This upright wall carries the front of a pump's tower on the base plate, holds the worm's front bearing and supports the motor; the pump is lifted by hand, so weight counts, and 400 are built a year. From the worm's axis, with distances toward the tower positive, the steel bearing block behind the wall has 6 mm dowels at 21.75 mm (47 mm up) and 85.75 mm (25 mm up) and M6 threads at 35.75 and 71.75 mm (48 mm up) and 53.75 mm (25 mm up), while the base plate lies 32 mm below with M6 screws at −31.25 and 90.75 mm. The 6003 bearing (35 × 10 mm) is pushed toward the motor with up to 733 N (33 N m on a 45 mm wheel radius), the coupling starts 16 mm in front of the block, and the motor's mount brings two dowels 60 mm apart and M5 screws on a 46 mm square, with 4.4 kg hanging about 147 mm out.

None of the loads here is large: 733 N from the worm, 43 N × 0.147 m = 6.3 N m from the motor, and part of the tower's weight. Aluminium 6061-T6 is enough, and at this size it saves about 0.9 kg against steel. The wall is milled from plate.

It is 15 mm thick, which stays 1 mm clear of the coupling. The bearing goes in from the tower's side, into a seat 10 mm deep and 34.99 mm wide for a light press. The remaining 5 mm, bored 28 mm, stands on the motor's side and takes the thrust.

Dowel holes fix the distance between worm and wheel, since the 6.6 mm screw holes have play. They are bored with the bearing seat from the same face. Two more dowel holes centre the motor's mount on the worm, with four M5 threads round them.

The wall is 140 × 90 mm, with two M6 threads in its foot.

The model, in FreeCAD:

```python
"""Motor wall."""

import FreeCAD as App
import Part
from FreeCAD import Vector

PITCH = {3: 0.5, 4: 0.7, 5: 0.8, 6: 1, 8: 1.25}  # ISO coarse threads
CLEAR = {3: 3.4, 4: 4.5, 5: 5.5, 6: 6.6, 8: 9}
DOWN = Vector(0, 0, -1)
BOTH = (1, -1)
PRESS = 0.01  # interference of the bearings' rings
PAN_T = 2
FOOT_H = 20
FLOOR = FOOT_H + PAN_T
BED = (256, 140, 10)
BED_TOP = FLOOR + BED[2]
MODULE = 1.5
TEETH = 60
WORM_D = 17.5  # lead angle 4.9 degrees: once at rest, it holds the piston with the motor off
WHEEL_D = MODULE * TEETH
WORM_X, GEAR_Z = -(WHEEL_D + WORM_D) / 2, 64
WALL_T, WALL_H, WALL_L, WALL_MIDDLE = 15, 90, 140, 30
WALL_FOOT = BED_TOP - GEAR_Z
FIXED_SEAT = (35 - PRESS, 10)
WALL_HOLE = 28
WALL_BOLTS = [(-18, 112), (18, 112), (0, 89)]
WALL_PINS = [(-32, 111), (32, 89)]
WALL_FEET = (-85, 37)
FOOT_TAP = 15
PIN = 6
MOUNT_BOLTS = (46, 46)
MOUNT_PIN = 30


def holes(part, places, d, depth=None, way=DOWN):
    """Holes from the given places along way; with no depth, through the wall."""
    over = 0 if depth else 1
    length = (depth or WALL_T) + 2 * over
    return part.cut([Part.makeCylinder(d / 2, length, Vector(*p) - way * over, way) for p in places])


def tapped(part, places, d, depth, way=DOWN):
    """Blind tapped holes, drilled three pitches deeper than the thread."""
    pitch = PITCH[d]
    part = holes(part, places, d, depth, way)
    return holes(part, places, d - pitch, depth + 3 * pitch, way)


def corners_of(size):
    return [(s * size[0] / 2, t * size[1] / 2, 0) for s in BOTH for t in BOTH]


def on_wall(places, hand):
    return [(hand * (x - WORM_X), z - GEAR_Z, 0) for x, z in places]


def wall_feet(hand):
    return [(hand * (x - WORM_X), WALL_FOOT, -WALL_T / 2) for x in WALL_FEET]


def gear_wall(hand, seat):
    """Carries the tower on the base plate and one end of the worm, whose axis is z; the inner face is z = 0. y runs up, and with hand -1 the tower lies toward -x."""
    corner = Vector(hand * WALL_MIDDLE - WALL_L / 2, WALL_FOOT, -WALL_T)
    wall = Part.makeBox(WALL_L, WALL_H, WALL_T, corner)
    wall = holes(wall, [(0, 0, 0)], WALL_HOLE)
    wall = holes(wall, [(0, 0, 0)], *seat)
    wall = holes(wall, on_wall(WALL_BOLTS, hand), CLEAR[6])
    wall = holes(wall, on_wall(WALL_PINS, hand), PIN)
    return tapped(wall, wall_feet(hand), 6, FOOT_TAP, Vector(0, 1, 0))


wall = gear_wall(-1, FIXED_SEAT)
wall = holes(wall, corners_of(MOUNT_BOLTS), 5)
wall = holes(wall, [(s * MOUNT_PIN, 0, 0) for s in BOTH], PIN)

result = wall
Part.show(result)
```
